Two chains rise from a motor shaft to a conveyor bed, in front of a flat upright wall. Design the removable cover over them.

Measure out from the wall's face, sideways from the shaft, and up from the shelf on which the wall stands. The rail's underside closes the space at 385 mm. Connecting links reach 57.4 mm out, and near the top the chains spread to 89 mm on either side. The wall has M6 threads 113 mm to each side, at heights of 60 and 325 mm. The cover may reach 77 mm out, 125 mm to one side and 140 mm to the other.

No opening may exceed 5 mm. Our fitter takes it off to oil the chains. Yearly quantity is 100.

Shelf and rail already close the bottom and top, so the cover only needs a front, two sides and flanges. I fold it as a hat section from 1.5 mm DC01 sheet, laser cut first, with no welding.

The front's inner face is 62 mm from the wall, almost 5 mm beyond the longest link. The sides are 198.5 mm apart inside, which leaves about 10 mm beside the chains at the top, where they spread widest. The flanges are 24 mm wide and carry four 7 mm holes. Their screws stand clear of the sides, so a key reaches them from the front. In plain 7 mm holes the screws would come away loose, and European machinery law wants them to stay on the cover or the wall when a guard is taken off for upkeep. So I put an M6 retaining washer on each screw's thread behind the flange, 1 mm thick and at least 10 mm wide, which can't pass the hole. The flange therefore stands 1 mm off the wall, well below the 5 mm limit.

The cover is 381 mm high. That leaves a 2 mm gap at top and bottom: enough to pull it straight off between shelf and rail, and well below the 5 mm limit.

CAD program (CadQuery, mm):

```python
"""Drive guard: -X runs out from the flanges' back, Y up from the shelf, Z sideways from the shaft.

The screws' retaining washers hold the flanges 1 mm off the wall.
"""

import cadquery as cq

TUBE, LEG_LEN = 40, 425
PLATE_T = 10
FLOOR_GAP = 35
BASE_Z = FLOOR_GAP + PLATE_T
SHELF_Z, TOP_Z = BASE_Z + TUBE, BASE_Z + LEG_LEN
COVER_T = 1.5
SCREW_HOLE = 7
GUARD_PLATE_H = TOP_Z - SHELF_Z
GUARD_W, GUARD_DEPTH, GUARD_FLANGE, GUARD_GAP = 200, 62, 24, 2
GUARD_SCREWS = [(y, z) for y in (-113, 113) for z in (60, 325)]
HALF_GUARD = [
    (-GUARD_DEPTH + COVER_T / 2, GUARD_W / 2 - COVER_T / 2),
    (0, GUARD_W / 2 - COVER_T / 2),
    (0, GUARD_W / 2 + GUARD_FLANGE),
    (-COVER_T, GUARD_W / 2 + GUARD_FLANGE),
    (-COVER_T, GUARD_W / 2 + COVER_T / 2),
    (-GUARD_DEPTH - COVER_T / 2, GUARD_W / 2 + COVER_T / 2),
]
DRIVE_GUARD = HALF_GUARD + [(x, -z) for x, z in reversed(HALF_GUARD)]


def is_bend(edge):
    """Corner of a fold, not of a flange's free end."""
    return abs(edge.Center().z) < GUARD_W / 2 + COVER_T


def is_inside(edge):
    """Edge on the inner side of its fold."""
    return -GUARD_DEPTH < edge.Center().x < -COVER_T / 2


guard = (
    cq.Workplane("XZ", origin=(0, GUARD_GAP, 0))
    .polyline(DRIVE_GUARD)
    .close()
    .extrude(-(GUARD_PLATE_H - 2 * GUARD_GAP))
)
guard = guard.edges("|Y").filter(lambda e: is_bend(e) and is_inside(e)).fillet(COVER_T)
guard = guard.edges("|Y").filter(lambda e: is_bend(e) and not is_inside(e)).fillet(2 * COVER_T)

screw_holes = (
    cq.Workplane("YZ")
    .pushPoints([(z, y) for y, z in GUARD_SCREWS])
    .circle(SCREW_HOLE / 2)
    .extrude(-COVER_T)
)

result = guard.cut(screw_holes)
```
